- The moving member of a double-acting cylinder: 100 kN push and pull from 21 MPa oil, with equal force both ways
- Datum: the rear stop face. The front stop face is 191.6 mm ahead; travel between them is 167.6 mm
- Barrel bore 105.3 mm, for a PTFE ring 1.5 mm thick over an O-ring
- Two liners, 70 mm bore and 25 mm long, centred 25.5 mm behind each stop face; they take all side load, 1 kN at the tool
- Cushion recess of 80.1 mm behind each stop face; braking over the last 7.6 mm
- On the rear stop, the front end must be at least 400 mm ahead of the datum; a fixed plate stands 246 mm behind it
- A fixed sensor tube, 20.6 mm, enters from the rear along the axis
- Front end takes an M52 x 2 insert, which reaches 66 mm deep, and behind it an M26 x 1.5 sensor mount with a 21.8 mm pilot
- Rod seals slide on it
- 150 a year

Equal force both ways means a rod of the same diameter on both sides of the piston. At 69.9 mm it leaves 48.7 cm² on each side, or 102 kN.

Rod and piston are one piece of 42CrMo4, so no joint between them sees the reversing load. The bar is gun-drilled to 22 mm for the sensor tube, turned, and ground between centres. The journals get 25 µm of hard chrome and are polished for the seals.

- **Piston:** 24 mm long, which gives the travel. At 104.9 mm it stays 0.2 mm off the barrel, so the liners carry the side load.
- **Cushion steps:** 80 mm, 7.6 mm long, with a short lead-in.
- **Front socket:** in pull, its 52.5 mm thread relief is the weakest section, 1,673 mm², loaded to 60 MPa.
- **Ends:** a 4 mm taper on each lets the seals slide on uncut.
- **Sensor mount's bore:** a cone with a rounded edge leads its O-ring in.

The model, in CadQuery:

```python
"""Piston rod. z = 0 is its rear end, and z runs toward the front; with the piston on the rear stop, the brief's datum lies at z = 237."""

import cadquery as cq

ROD_D = 69.9
BORE = 105.3  # 48.7 cm2 a side: 102 kN at 21 MPa
CUSHION = 7.6  # at each end, beyond the dynamic stroke
PISTON_D, PISTON_L = BORE - 0.4, 24  # clear of the barrel: only the bearings carry side load
STEP_D = 80
STEP_LEAD = (0.6, 0.3)
SEAL_W = 5.8
ROD_REAR, ROD_FRONT = 237, 404  # from each piston face to that end
ROD_L = ROD_REAR + PISTON_L + ROD_FRONT
ROD_BORE, ROD_MOUTH = 22, 1.5
ROD_LEAD = (4, 1.4)  # 20 degree lead-in for the seals: length, depth
PISTON_GROOVE_D = 93.3
OIL_GROOVE = (7.5, 1.5, 1)  # from the piston's middle, width, depth
INSERT_M = 52
SOCKET_L, SOCKET_RELIEF, SOCKET_RELIEF_D = 66, 6, 52.5  # the insert's bore in the rod
MOUNT_M = 26
MOUNT_P = 1.5
MOUNT_TAPPED = 104
MOUNT_ROOM = 107
MOUNT_LEAD, MOUNT_BLEND = 4, 5  # 17 degree lead-in for its O-ring, from the thread's core to the rod's bore: length, radius of the edge


def spin(points):
    """Revolves a half section of (diameter, height) points."""
    return cq.Workplane("XZ").polyline([(d / 2, z) for d, z in points]).close().revolve(360, (0, 0), (0, 1))


def ring(inner, outer, start, width):
    return [(inner, start), (outer, start), (outer, start + width), (inner, start + width)]


def rod_half(length):
    """From one end of the rod to the piston's rim."""
    step = length - CUSHION
    return [(ROD_D - 2 * ROD_LEAD[1], 0), (ROD_D, ROD_LEAD[0]), (ROD_D, step), (STEP_D - 2 * STEP_LEAD[1], step), (STEP_D, step + STEP_LEAD[0]), (STEP_D, length),
            (PISTON_D - 1, length), (PISTON_D, length + 1)]


PISTON_MID = ROD_REAR + PISTON_L / 2
ROD_GROOVES = [(PISTON_GROOVE_D, PISTON_MID - SEAL_W / 2, SEAL_W),
               *((PISTON_D - 2 * OIL_GROOVE[2], PISTON_MID + s * OIL_GROOVE[0] - OIL_GROOVE[1] / 2, OIL_GROOVE[1]) for s in (-1, 1))]
MOUNT_MOUTH = [(MOUNT_M - MOUNT_P, ROD_L - MOUNT_ROOM), (ROD_BORE, ROD_L - MOUNT_ROOM - MOUNT_LEAD)]

lead_end = MOUNT_MOUTH[1][1]
socket_end = ROD_L - SOCKET_L
tapped_end = ROD_L - MOUNT_TAPPED

rod = spin([(ROD_BORE, ROD_MOUTH), (ROD_BORE + 2 * ROD_MOUTH, 0), *rod_half(ROD_REAR), *((d, ROD_L - z) for d, z in rod_half(ROD_FRONT)[::-1]), (ROD_BORE, ROD_L)])
for d, start, width in ROD_GROOVES:
    rod = rod.cut(spin(ring(d, BORE + 1, start, width)))

# the insert's socket, the mount's thread and its lead-in
rod = rod.cut(spin([
    (0, ROD_L + 1), (INSERT_M, ROD_L + 1),
    (INSERT_M, socket_end + SOCKET_RELIEF), (SOCKET_RELIEF_D, socket_end + SOCKET_RELIEF), (SOCKET_RELIEF_D, socket_end),
    (MOUNT_M, socket_end), (MOUNT_M, tapped_end), (MOUNT_M - MOUNT_P, tapped_end),
    *MOUNT_MOUTH, (0, lead_end),
]))
rod = rod.edges(cq.selectors.BoxSelector((-1, -1, lead_end - 0.1), (1, 1, lead_end + 0.1))).fillet(MOUNT_BLEND)

result = rod
```
